The smallest motor of a camera gimbal turns the camera's cradle. Its stator unit, with bearings and shaft, must slide out sideways for service while the rotor cup stays on the cradle. Heights are from the back of the stator's flange toward the cup.

- Bearings 4 × 7 × 2.5 lie at 0.7 to 3.2 and 4.4 to 6.9, with inner rings Ø4.9 outside.
- A ring bonded on at 0 to 0.7 holds them.
- The cup has a Ø4.0 bore from 7.4 to 9.4, and must stop at 7.4. A low-strength compound fills the play in this bore, and lets the shaft be pulled out.
- The cup takes the motor's torque straight to the cradle, so the shaft only locates it.
- A second bearing across the cradle shares the load: up to 6 N radially at the cup's bore, and up to 14 N along the axis toward the stator, 4 N of it from the spring washer behind that bearing.
- One per gimbal, 20,000 a year; light, and free of rust.

With no torque to carry, the shaft needs only two true seats and a stop. I turn it from 303 stainless, which machines well and doesn't rust, and grind the journal and the cup's seat in one holding so that they share an axis.

Both are Ø3.98. That gives 0.02 play for the bonding compound at the bearings, and lets the cup's end slide in and out. A collar of Ø4.9 from 6.9 to 7.4 stands between them: the front bearing stops on one side and the cup on the other. It is no wider than the inner ring, so it can't rub on the shield.

Bending is slight: 6 N × 2.75 mm on a 3.98/3.0 tube is about 4 MPa. The 3.0 bore therefore costs nothing in strength and saves 0.5 g. Both ends have 0.15 chamfers to lead into the bearings and the cup.

CAD program (build123d, mm):

```python
"""Pitch shaft. It slides into its cup, so that the stator unit can be drawn out sideways."""

from types import SimpleNamespace
from build123d import *

SMALL = SimpleNamespace(
    flange_d=18.7, flange_t=1.0, hole_r=8.0, step_d=8.6, tube_d=8.0, tube_l=6.9, lip_d=6.2,
    bearing_bore=4.0, bearing_d=7.0, bearing_w=2.5, bearing_z=0.7, shaft_bore=3.0,  # MR74ZZ
    stator_d=13.2, stator_z=4.1, stack_l=2.4, ring_d=9.2, tooth_tip=0.4, coil_w=2.3, coil_rise=0.55, phase_r=5.5,
    magnet_d=15.4, magnet_z=4.0, magnet_l=2.8, board_d=17.4, hall_r=6.6, land_r=7.2, washer_t=0.1, washer_free=0.6)
BEARING_RING = 0.45
MOTOR_L = 9.4
CUP_FLOOR_Z = 7.4
EDGE_BREAK, BOND = 0.15, 0.02  # BOND: play on the diameter of a bonded seat


def outline(plane, *corners):
    """A closed sketch through corners; a third number rounds that corner."""
    with BuildSketch(plane) as sketch:
        Polygon(*[c[:2] for c in corners], align=None)
        for corner in corners:
            if len(corner) == 3:
                fillet(sketch.vertices().sort_by_distance((*corner[:2], 0))[0], corner[2])
    return sketch.sketch


c, bore, journal, collar = EDGE_BREAK, SMALL.shaft_bore / 2, (SMALL.bearing_bore - BOND) / 2, SMALL.bearing_bore / 2 + BEARING_RING
with BuildPart() as shaft:
    revolve(outline(Plane.XZ, (bore + c, 0), (journal - c, 0), (journal, c), (journal, SMALL.tube_l), (collar, SMALL.tube_l), (collar, CUP_FLOOR_Z), (journal, CUP_FLOOR_Z), (journal, MOTOR_L - c),
                    (journal - c, MOTOR_L), (bore + c, MOTOR_L), (bore, MOTOR_L - c), (bore, c)), Axis.Z)

result = shaft.part
```
